A gate that stops bottle carriers must be set by hand along a conveyor. Your part rides on two level bars and holds the gate's upright post.

Datum: the post's axis, at mid-height between the bars. The post is 20 mm round bar. The bars are 14 mm round, run along the conveyor 27 mm behind the post's axis, and lie 30 mm above and below the datum. A separate cap closes on the post from the front, with two M6 screws 42 mm apart at datum height. The conveyor's side is 74 mm behind the post, with screw heads 5 mm proud.

The gate's air cylinder pushes with 370 N to or from the conveyor, 152 mm above the datum. Queuing carriers push with up to 200 N along it, at the same height and 88 mm behind the post. It is hosed down. 120 a year.

Both pushes act far above the bars, so the block has to grip them like a bracket. The cylinder's 370 N at 152 mm becomes a couple of 937 N on bars 60 mm apart. Along the conveyor, the block's 66 mm width keeps it from tilting.

It is milled all over from 6061, which needs no coating against water. The bar holes are reamed 0.03 mm over size, so it slides but doesn't rattle. The 90 mm height leaves 8 mm of metal above and below the bars, threaded for an M6 set screw onto each.

The post lies in an upright groove. The front face stands 1 mm behind the post's axis, so the cap grips the post before it can meet the block. Two M6 screws at 6 kN each, with friction of 0.15, hold 36 N m. The carriers twist with 200 × 0.088 = 17.6 N m.

The back ends 41 mm behind the post, well clear of the conveyor.

CAD program (FreeCAD, mm):

```python
"""Gate slider. Origin: on the post's axis."""

import FreeCAD as App
import Part
from FreeCAD import Vector

X, Y, Z = Vector(1, 0, 0), Vector(0, 1, 0), Vector(0, 0, 1)
SIDES = (-1, 1)
SLIDE = 0.03  # a reamed hole that slides on bright or ground bar is so much wider


def drill(points, way, d, depth):
    """Holes that go in at the points along way; tapped holes are drawn at the thread's diameter."""
    return [Part.makeCylinder(d / 2, depth, Vector(*p), way) for p in points]


GATE_BAR_Y = -532
GATE_BAR_D = 14
GATE_BARS = 60
GATE_BLOCK_H = 90
GATE_Y = -559
GATE_POST_D = 20
SLIDER_W, SLIDER_BOLTS = 66, 42


def gate_bar_holes(y, width):
    """Holes for the two bars, and their set screws from above and below."""
    holes = []
    for s in SIDES:
        holes += drill([(-width / 2, y, s * GATE_BARS / 2)], X, GATE_BAR_D + SLIDE, width)
        holes += drill([(0, y, s * GATE_BARS / 2)], Z * s, 6, GATE_BLOCK_H)
    return holes


slider = Part.makeBox(SLIDER_W, GATE_BAR_Y - GATE_Y + 13, GATE_BLOCK_H, Vector(-SLIDER_W / 2, 1, -GATE_BLOCK_H / 2))
holes = gate_bar_holes(GATE_BAR_Y - GATE_Y, SLIDER_W)
holes += drill([(0, 0, -GATE_BLOCK_H / 2)], Z, GATE_POST_D, GATE_BLOCK_H)
holes += drill([(s * SLIDER_BOLTS / 2, 1, 0) for s in SIDES], Y, 6, 18)

result = slider.cut(holes)
Part.show(result)
```
